At the tip of a lifting arm's forearm, a vertical spindle carries the tool. Design the housing round it. Heights are from the forearm's top face, down negative.
- Forearm: a 60 mm square steel tube, 3.2 mm thick, that ends at the housing's side.
- Two taper roller bearings, 55 mm outside and 17 wide, back to back; backs of the cups at -38 and -53.
- Below them a shaft seal, 55 mm outside and 8 wide, its lower face at -79.5.
- On the spindle a dog, 20° wide, reaches out from a 52 mm round hub to a radius of 31.5 mm between -11.2 and +0.8. The housing must stop it 160° to either side of the direction away from the forearm.
- A 68 mm round cap turns 1 mm above the top face.
- Loads: 230 Nm bending, 0.9 kN down; 60 Nm on the stop.
- Dusty hall. 40 a year.

The housing is a sleeve 68 mm across, the same as the cap, and 80 mm long, turned from tube in S355 so that it can be welded to the forearm.

Both ends are bored to 54.96 mm, which makes the 55 mm cups 0.04 mm tight. A 48 mm land, 15 mm long, stands between them as their shoulder. The wall round the cups is 6.5 mm. The seats are bored after welding, as the joint on one side distorts the ring.

The stop needs no extra piece. A race of 64 mm diameter is milled 12 mm deep into the top, leaving a 20° tooth toward the forearm. The dog overlaps it by 4 mm radially and 11 mm in height. At 60 Nm the contact force is about 2 kN, or 46 MPa. Small relief slots beside the tooth let the dog meet a flat flank, not the cutter's radius. The race leaves only 2 mm of wall outside it, and the slots about 1 mm, but the tooth takes the blow. The forearm's top edge is welded to that wall, so the race and the slots are milled after welding too, and the weld there is dressed flush, as the cap turns 1 mm above it. Even without the top 12 mm of the joint, the tube's other 48 mm carry the 230 Nm at about 65 MPa.

The cap alone doesn't keep dust from the upper bearing: the slit under it is 1 mm high and leads over the 2 mm wall into the race and down to the rollers. So the spindle's designer is asked for a spring-steel sealing ring for a 32006, 0.3 mm thick, clamped between that bearing's inner ring and its nut, with its lip on the cup's face. It lifts the top of the 9 mm nut from -12 to -11.7, still 0.5 mm below the dog. The housing suits the ring: the cup's face lies open at -25, and the ring goes in from above and turns freely in the 54.96 mm bore.

The part in build123d (millimetres):

```python
"""Wrist housing."""

import math
from build123d import *

SWIVEL_SWING = 160
EDGE = 0.6  # lead-in on turned edges
CUP_FIT = 0.04
WRIST_BEARING = (30, 55, 17, 13, 5.8, 19)  # 32006
WRIST_D, WRIST_L, WRIST_BORE, WRIST_CUPS = 68, 80, 48, (-53, -38)  # bore and cups
DOG_D = 52
DOG_T = 12
DOG_REACH = 31.5
DOG_ANGLE = (180 - SWIVEL_SWING) / 2
DOG_RACE_D = 2 * DOG_REACH + 1
DOG_RELIEF = 3


def polar(r, angle):
    return r * math.cos(math.radians(angle)), r * math.sin(math.radians(angle))


def near(shapes, point):
    return shapes.sort_by_distance(point)[0]


def half_section(points, edge=EDGE, root=None):
    """The half section (r, z) of a round piece, with a lead-in on its outer corners; root is an inner corner and its radius."""
    corners = list(zip(points[-1:] + points[:-1], points, points[1:] + points[:1]))
    turning = sum(a[0] * b[1] - b[0] * a[1] for a, b, _ in corners)
    outline = []
    for a, b, c in corners:
        back, on = Vector(a) - Vector(b), Vector(c) - Vector(b)
        size = min(edge, 0.4 * back.length, 0.4 * on.length)
        if edge and b[0] > 0 and on.cross(back).Z * turning > 0 and abs(back.dot(on)) < 1e-6:
            outline += [tuple(Vector(b) + way.normalized() * size)[:2] for way in (back, on)]
        else:
            outline.append(b)
    with BuildSketch(Plane.XZ) as sketch:
        Polygon(*(outline if turning > 0 else outline[::-1]), align=None)
        if root:
            fillet(near(sketch.vertices(), root[0]), root[1])
    return sketch.sketch


def steps(*rows):
    """Corners of a stepped outline from rows of (diameter, from, to)."""
    return [(d / 2, z) for d, *ends in rows for z in ends]


TOOTH_RELIEFS = [[Vector(r, s * DOG_RELIEF / 2).rotate(Axis.Z, 180 + s * DOG_ANGLE) for r in (DOG_D / 2 - 1, DOG_REACH - 0.2)] for s in (-1, 1)]

seat = WRIST_BEARING[1] - CUP_FIT
with BuildPart() as part:
    revolve(half_section(steps((WRIST_D, -WRIST_L, 0), (seat, 0, WRIST_CUPS[1]), (WRIST_BORE, WRIST_CUPS[1], WRIST_CUPS[0]),
                               (seat, WRIST_CUPS[0], -WRIST_L))), Axis.Z)
    with BuildSketch():  # the dog's race, which leaves a tooth toward the forearm
        Circle(DOG_RACE_D / 2)
        Polygon((0, 0), *[polar(WRIST_D, 180 + s * (DOG_ANGLE + 3)) for s in (-1, 1)], align=None, mode=Mode.SUBTRACT)
        for inner, outer in TOOTH_RELIEFS:
            SlotCenterPoint((inner + outer) / 2, outer, DOG_RELIEF)
    extrude(amount=-DOG_T, mode=Mode.SUBTRACT)

result = part.part
```
